This plate carries the cup holders and sprue gripper of a robot's take-out tool. Datum: the sprue axis on the cup face, x along the plate.

- Twelve holders at x = -87, 0, 87 and y = ±33, ±68. Each has a 10 mm shank, a 14 mm hexagon collar in front and an equal nut behind.
- The robot's wrist plate, 60 mm square with four M6 on a 40 mm square, sits behind one end and clears the nuts.
- A manifold on two M4 screws at x = 34 and 52, y = 68 or -68.
- A gripper behind: two M4 screws at x = -56, y = ±8, and a tenon 30 x 5.9 x 1.2 mm centred between them. It must slide 6 mm each way along x without losing its aim.
- A 4 mm sprue passes through at the datum and follows that adjustment.
- Load: 105 N along the sprue axis.
- 100 a year.

Everything bolts to two flat faces, so I mill the plate from 5 mm 6061-T6 sheet and anodise it.

The outer nuts reach x = 95.1. Centring the M6 square at 126.5 starts the wrist plate at 96.5, just clear of them. The plate then runs from -101 to 161 and is 155 wide.

At the nearer M6 holes the load bends the plate with 105 × 106.5 = 11,200 N·mm. On the 60 mm in front of the wrist plate, less two 6.6 holes, that is 57 MPa, which is low for this alloy.

Two slots, 4.5 x 25, let the gripper slide. A keyway 6 wide, 1.5 deep and 50.5 long guides its tenon, which can move 7.7 mm back and 12.7 forward. The sprue gets a 30 mm opening. Holder holes are 10.2. The manifold's two holes are repeated at the other edge. Edges on both faces are broken by 0.3.

CAD program (FreeCAD, mm):

```python
"""Plate."""

import FreeCAD as App
import Part
from FreeCAD import Vector

BREAK = 0.3  # broken edges and small lead-ins
M4_CLEAR = 4.5
PLATE_X, PLATE_W, PLATE_T, PLATE_R = (-101, 161), 155, 5, 8
OPENING = 30
COLUMNS, ROWS = (-87, 0, 87), (-68, -33, 33, 68)
HOLDER_HOLE = 10.2
MOUNT_X, MOUNT_PITCH, MOUNT_HOLE = 126.5, 40, 6.6  # four M6 to the robot's wrist plate, on a 40 mm square
SLOT_X, SLOT_L, SLOT_PITCH = -53.5, 25, 16
TENON_W, TENON_L, TENON_H = 5.9, 30, 1.2  # the gripper's tenon keeps its aim over the slots' whole length
KEYWAY_W, KEYWAY_L, KEYWAY_DEPTH = TENON_W + 0.1, TENON_L + SLOT_L - M4_CLEAR, TENON_H + 0.3  # in the back of the plate
HOLDERS = [(x, y) for x in COLUMNS for y in ROWS]
BLOCK_AT = (43, 53)
BLOCK_SCREW_Y = 15
BLOCK_SCREW_PITCH = 18
BODY_SCREW_X = -20
MOUNT_HOLES = [(MOUNT_X + i * MOUNT_PITCH / 2, j * MOUNT_PITCH / 2) for i in (-1, 1) for j in (-1, 1)]
BLOCK_SCREWS = [(i * BLOCK_SCREW_PITCH / 2, BLOCK_SCREW_Y) for i in (-1, 1)]
BLOCK_HOLES = [(BLOCK_AT[0] + x, j * (BLOCK_AT[1] + y)) for j in (-1, 1) for x, y in BLOCK_SCREWS]  # the manifold fits either edge
BODY_SCREWS = [(BODY_SCREW_X, j * SLOT_PITCH / 2) for j in (-1, 1)]


def slot(x, y, length, width, height):
    """A slot along x, centred on (x, y), up from the back of the plate."""
    r = width / 2
    a = length / 2 - r
    z = -PLATE_T
    right_low, right_high = Vector(x + a, y - r, z), Vector(x + a, y + r, z)
    left_low, left_high = Vector(x - a, y - r, z), Vector(x - a, y + r, z)
    outline = [
        Part.LineSegment(left_low, right_low),
        Part.Arc(right_low, Vector(x + a + r, y, z), right_high),
        Part.LineSegment(right_high, left_high),
        Part.Arc(left_high, Vector(x - a - r, y, z), left_low),
    ]
    return Part.Face(Part.Wire([c.toShape() for c in outline])).extrude(Vector(0, 0, height))


plate = Part.makeBox(PLATE_X[1] - PLATE_X[0], PLATE_W, PLATE_T, Vector(PLATE_X[0], -PLATE_W / 2, -PLATE_T))
corners = [e for e in plate.Edges if e.BoundBox.ZLength > PLATE_T / 2]
plate = plate.makeFillet(PLATE_R, corners)

cuts = [slot(SLOT_X, y, SLOT_L, M4_CLEAR, PLATE_T) for _, y in BODY_SCREWS]
for places, d in (([(0, 0)], OPENING), (HOLDERS, HOLDER_HOLE), (MOUNT_HOLES, MOUNT_HOLE), (BLOCK_HOLES, M4_CLEAR)):
    for x, y in places:
        cuts.append(Part.makeCylinder(d / 2, PLATE_T, Vector(x, y, -PLATE_T)))
cuts.append(slot(SLOT_X, 0, KEYWAY_L, KEYWAY_W, KEYWAY_DEPTH))
plate = plate.cut(cuts)

rims = [e for e in plate.Edges if any(all(abs(v.Z - z) < 1e-5 for v in e.Vertexes) for z in (-PLATE_T, 0))]
plate = plate.makeChamfer(BREAK, rims)

result = plate
Part.show(result)
```
